- Holds two small cameras with which a drone judges distance ahead; their spacing and common direction must not drift.
- Datum: midpoint between the lens axes, x sideways, z up.
- Cameras at x ±22.3, z 0: round noses 6.0 mm across pass forward, bodies 6.2 mm square are bonded behind.
- Two 1.7 mm screws at x ±16.25, z 3.1 clamp it between a plastic nose piece and the body.
- Room: a pocket 8.9 mm across round each camera's lower half. Between the cameras, a strip from z -2.2 to 6.2 must hide it.
- Load: two cameras of about 0.5 g each, and the clamping.
- -10 to 40 °C outdoors.
- 60,000 a year.

Distance is judged from the 44.6 mm between the lenses, so that length should hardly change. Over 50 K, stainless steel grows by 17e-6 x 44.6 x 50 = 0.04 mm, where a plastic such as PC-ABS would grow about four times as much. Steel also doesn't creep under its screws as plastic does, but so thin a strip bends to its seats when it is clamped: a slope of 0.02 mm across a seat 3.8 mm wide turns a camera by 0.02 / 3.8 = 0.005 rad, or 0.3 degrees. The bar alone therefore doesn't secure the common direction; the pair must be calibrated with the screws tight, and again whenever they have been loosened. That doesn't stop the drift: the seats are plastic, and their slope goes on changing with heat and creep. A change of only 0.005 mm turns a camera by 0.005 / 3.8 = 0.0013 rad, over a quarter of the 44.6 / 10,000 = 0.0045 rad between the two lines of sight to something 10 m ahead. As drawn, the bar therefore misses the need for a steady common direction, and the drone must also keep correcting the angle in flight, from points that both cameras see.

A flat strip 0.5 mm thick is enough for two half-gram cameras, and stamping suits it. All holes are punched at one station, so the spacing comes from the tool and not from the strip's feed.

The bar is 52.8 mm long. Between the cameras it is only 3.9 mm high, from z 1.0 to 4.9, and stays behind the nose strip. Each end drops to z -4.1, rounded to follow its pocket. The camera holes are 6.1 mm, which centres the 6.0 mm noses; the screw holes are 2.0 mm.

The part in build123d (millimetres):

```python
"""Vision bar. Flat; x is the brief's x, and y is the brief's z plus 67.7, so the lens axes are at y 67.7. z is 0 on its back."""

from build123d import *

SIDES = (1, -1)
CLEAR = 2.0
EYE_X = 22.3
EYE_Z = 67.7
BAR_T = 0.5
BAR_SCREW = (16.25, 70.8)
BAR_END = [(EYE_X - 4.1, BAR_SCREW[1] - 2.1, 0.3), (EYE_X - 4.1, EYE_Z - 4.1, 4), (EYE_X + 4.1, EYE_Z - 4.1, 4), (EYE_X + 4.1, BAR_SCREW[1] + 1.8, 4.7)]
BAR_OUTLINE = BAR_END + [(-x, y, radius) for x, y, radius in BAR_END[::-1]]


def bar_holes():
    return [(s * x, y, d) for s in SIDES for x, y, d in ((EYE_X, EYE_Z, 6.1), (*BAR_SCREW, CLEAR))]


with BuildPart() as bar:
    with BuildSketch() as outline:
        Polygon(*(corner[:2] for corner in BAR_OUTLINE), align=None)
        for x, y, radius in BAR_OUTLINE:
            fillet(outline.vertices().sort_by_distance((x, y, 0))[0], radius)
        for x, y, d in bar_holes():
            with Locations((x, y)):
                Circle(d / 2, mode=Mode.SUBTRACT)
    extrude(amount=BAR_T)

result = bar.part
```
